It stops a 5 kg battery pack from rattling in its tray. The pack slides in lengthwise under two steel crosspieces, each 20 mm wide, and one cushion hangs from the underside of each. The pack's flat top runs 14 mm below that underside, and its leading edge has a 3 mm radius. The user pushes the pack in by hand and must not tear the cushion off or fold it over, and the pack has to come out again just as easily. Screw heads leave 50 mm of free width on the crosspiece. The place is damp and sees frost. 480 pieces a year.

A plain block taller than the gap would catch the pack's edge and shear off, so this one has a ramp that the edge runs up as the pack goes in. On the way out only the pack's flat top slides along the crown, and no edge meets the cushion; the second ramp lets it be glued on either way round. The shoulders are 11 mm high and clear the pack's top by 3 mm. From there the ramps rise to 16 mm, and the pack squeezes the crown by about 2 mm.

The material is a soft closed-cell EPDM sponge, which stays flexible in frost and takes up no water. It only has to stop the rattle, so the light pressure of a soft grade is right and keeps the push low. The foot is 20 × 20 mm, as long as the crosspiece is wide, for the most glue area. The ramped outline is cut by waterjet from 20 mm sheet, so the ramps need no second operation. A laser would leave soot on the foot, which is a cut face too and has to take the glue. Radii of 4 mm round the crown.

CAD program (CadQuery, mm):

```python
"""Pack cushion."""

import cadquery as cq

PACK_CUSHION = (16, 20)


def make_pack_cushion():
    """Soft EPDM sponge, ASTM D1056 2A1; the pack runs up its ramp and squeezes it by 2.

    The glued foot lies on y = 0; y points down once the cushion hangs from its crosspiece, and the pack slides along x.
    """
    high, wide = PACK_CUSHION
    return (
        cq.Workplane("XY")
        .workplane(offset=-wide / 2)
        .polyline([(-10, 0), (10, 0), (10, high - 5), (3, high), (-3, high), (-10, high - 5)])
        .close()
        .extrude(wide)
        .edges("|Z")
        .filter(lambda e: abs(e.Center().y - (high - 5)) < 0.1)
        .fillet(2)
        .edges("|Z and >Y")
        .fillet(4)
    )


result = make_pack_cushion()
```
